Between a pump and its bottle we need a seal against alcohol that lets go cleanly when the pump moves to the next bottle. Take the bottle's rim as datum. The rim is a flat blown edge, 26.9 mm inside and 29.7 mm outside, and not perfectly even. Above it comes the pump's flat flange, 29.8 mm across, whose underside stands 1.4 mm over the rim when the collar is hand tight. The pump's barrel, 16 mm across, passes down through the middle. The seal must stay with the pump while it is off the bottle, and fit inside a collar of 32 mm bore. It is reused on many bottles. Volume: 50,000 a year.

A blown rim is uneven, so the seal has to be soft and squeeze a good deal under hand force. Closed-cell PE foam does that, doesn't soak up the liquid and stands alcohol.

I take 2 mm sheet. In the 1.4 mm gap it is squeezed by 30%, enough to follow the rim while leaving the foam room to spring back for the next bottle.

The ring is 29.8 mm across, the same as the flange, so it covers the whole rim and clears the collar. Its hole is 15.4 mm, 0.6 mm under the barrel, so it grips the barrel and comes away with the pump. The ring is 7.2 mm wide, which is easy to cut and handle. A steel-rule die cuts it from strip.

CAD program (CadQuery, mm):

```python
"""Gasket."""

import cadquery as cq

GASKET_D = 29.8
GASKET_BORE = 15.4
GASKET_T = 2

result = (
    cq.Workplane("XY")
    .circle(GASKET_D / 2)
    .circle(GASKET_BORE / 2)
    .extrude(GASKET_T)
)
```
